- Stands across a small tipper robot behind its wheels, carries the servo that lifts the bed, and braces the side plates.
- Datum: truck's middle line and the floor; x to the left, z up.
- Side plates: inner faces x ±27.5, with slots 2.75 x 10.25 high at z 42.4, 2.5 deep.
- Servo: case 22.8 x 12.2, centred at (10.2, 42.5), passes through; its two M2 screws are 27.8 apart.
- Bed floor: underside at z 51, 44.8 wide, resting on the servo's arm. Its hinge lies 35.2 behind this plate's front face, its front edge 28.6 ahead of that face. A hand may press 20 N on it, which must not go into the servo.
- The servo's spare lead, a coil of three wires three turns deep, is to be tied up near x −17.
- Room below: down to z 25.
- 2,000 a year.

The hand's 20 N decides the height. The top edge goes to z 50.7, only 0.3 mm under the bed floor, so the floor lands on this plate after the arm has given that much.

It is laser-cut from 2.5 mm black acrylic, like a rib with one tab at each end. The servo's window has 0.4 mm of play, which leaves a strip 1.9 mm deep above it. A hand at the floor's front edge has the longest lever about the hinge, and puts 20 x 63.8 / 35.2 = 36.3 N on this plate. Of the floor's 44.8 mm the strip bears 23.2, and so takes about 18.8 N: 18.8 x 23.2 / 12 = 36 N mm, over 2.5 x 1.9² / 6 = 1.5 mm³, or 24 MPa. Acrylic breaks at about 70.

Two slots of 3.5 x 2 mm at x −16.8 take a cable tie round the 4.4 mm web between them, and hold the coil there. The lower edge is at z 31, leaving 5.2 mm under the window.

The model, in CadQuery:

```python
"""Cross plate, drawn lying flat: x is the truck's x, y is the height above the floor, and the thickness runs forward from the rear face at z = 0."""

import cadquery as cq

T = 2.5  # black cast acrylic; set to the measured sheet for each batch
TAB = 10
LEAD_IN = 0.4  # chamfer on the tip of a tab
INSIDE = 55  # between the side plates
M2_HOLE = 2.2
CROSS_TAB_Z = 42.4
CROSS_Z0, CROSS_Z1 = 31, 50.7  # its top edge takes a hand's push on the bed off the servo
SERVO_X, SERVO_Z = 15.5, 42.5
SERVO_L = 22.8
SERVO_W = 12.2
SERVO_AXIS = 6.1
SERVO_HOLES = 27.8
SERVO_MID = SERVO_AXIS - SERVO_L / 2
SERVO_PLAY = 0.4  # in its window
SERVO_WIRE_PITCH = 1.2
COIL_X = -16.8
COIL_Z = 43.5
TIE_SLOT = (3.5, 2)
TIE_ROOM = (T + 3 * SERVO_WIRE_PITCH + 0.2, 3 * SERVO_WIRE_PITCH + 0.8)  # round the web between its slots and three turns of the coil


def row(count, pitch):
    return [(k - (count - 1) / 2) * pitch for k in range(count)]


def tabs(length, width):
    """A strip across a plate whose two ends stand out as tabs."""
    return cq.Workplane("XY").rect(length, width).extrude(T).edges("|Z").chamfer(LEAD_IN)


TIE_SLOTS = [(COIL_X, COIL_Z + z) for z in row(2, TIE_ROOM[1] + TIE_SLOT[1])]

# window and holes of a 9 g micro servo
servo = (
    cq.Workplane("XY")
    .center(SERVO_X + SERVO_MID, SERVO_Z)
    .rect(SERVO_L + SERVO_PLAY, SERVO_W + SERVO_PLAY)
    .extrude(T)
    .edges("|Z")
    .fillet(0.4)
    .pushPoints([(x, 0) for x in row(2, SERVO_HOLES)])
    .circle(M2_HOLE / 2)
    .extrude(T)
)

tie_slots = cq.Workplane("XY").pushPoints(TIE_SLOTS).rect(*TIE_SLOT).extrude(T).edges("|Z").fillet(0.4)

plate = (
    cq.Workplane("XY")
    .center(0, (CROSS_Z0 + CROSS_Z1) / 2)
    .rect(INSIDE, CROSS_Z1 - CROSS_Z0)
    .extrude(T)
    .edges("|Z")
    .fillet(1)
    .union(tabs(INSIDE + 2 * T, TAB).translate((0, CROSS_TAB_Z, 0)))
    .cut(servo)
    .cut(tie_slots)
)

result = plate
```
